- This lug carries one of the two pins on which a felling head swings sideways under its boom link.
- Take the pin's axis as datum. The flat underside that the lug hangs from is 120 mm above it and 250 mm wide.
- The pin is 60 mm. It turns in two flanged bushes, pressed in from both faces: 72 mm seat, 17 mm long, 90 mm flange.
- A 25 mm lug of the head stands on each side. With bush flange and play, 4.5 mm is kept free beside each face, and the faces are 40 mm apart.
- The head swings 25 degrees each way. Its top plate lies 165 mm below the axis.
- Two such lugs share 34 kN, with shocks from falling stems.
- The bushes need grease in the field. Mud, rain, -25 to 50 °C.
- 120 a year.

A hanging load wants a wide root and a round eye, so the outline is a 65 mm radius round the pin, running straight out to 234 mm at the top. That leaves 8 mm of the underside free at each end for the weld.

The lug is plasma-cut from 40 mm S355. Two 17 mm bushes leave 6 mm between them as a grease space. An M10 x 1 nipple thread leads up into it from the bottom, where the plate below is still 100 mm away.

Round the 72 mm seat the eye is 29 mm thick. Its share of 17 kN over 2 × 29 × 40 mm gives 7 MPa, so there is ample reserve for shocks.

The seat is finished before welding, and a mandrel through both lugs keeps them in line. Chamfers of 1 mm lead the bushes in.

The model, in CadQuery:

```python
"""Swing lug."""

import math
import cadquery as cq

LEAD_IN = 1
SWING_PIN = 60
BUSH = {80: (95, 50, 115), 60: (72, 17, 90), 50: (62, 30, 76), 40: (48, 30, 60)}  # seat, length, flange
NIPPLE_THREAD = 10  # DIN 71412, M10 x 1
ADAPTER_Z = 1390
ADAPTER_W = 125
SWING_Z = 1270
SWING_LUG_T = 40
SWING_LUG_R = 65


def polar(r, angle):
    return r * math.cos(math.radians(angle)), r * math.sin(math.radians(angle))


top = ADAPTER_Z - SWING_Z
half_width = ADAPTER_W - 8
seat = BUSH[SWING_PIN][0]

# The flanks run from the top corners tangentially into the round end
flank = math.degrees(math.atan2(top, half_width) + math.asin(SWING_LUG_R / math.hypot(half_width, top)))
x, y = polar(SWING_LUG_R, flank - 90)

part = (
    cq.Workplane("XY")
    .moveTo(x, y)
    .lineTo(half_width, top)
    .lineTo(-half_width, top)
    .lineTo(-x, y)
    .threePointArc((0, -SWING_LUG_R), (x, y))
    .close()
    .moveTo(0, 0)
    .circle(seat / 2)
    .extrude(SWING_LUG_T)
)

# Both mouths of the bore
part = part.edges("%CIRCLE").edges(cq.selectors.RadiusNthSelector(0)).chamfer(LEAD_IN)

# Nipple hole: thread 9 deep, core drilled through into the bore
nipple_core = NIPPLE_THREAD - 1
nipple_drill_depth = max(SWING_LUG_R - seat / 2 + 3, 12)
result = part.copyWorkplane(
    cq.Workplane("XZ", origin=(0, -SWING_LUG_R, SWING_LUG_T / 2))
).cboreHole(nipple_core, NIPPLE_THREAD, 9, nipple_drill_depth)
```
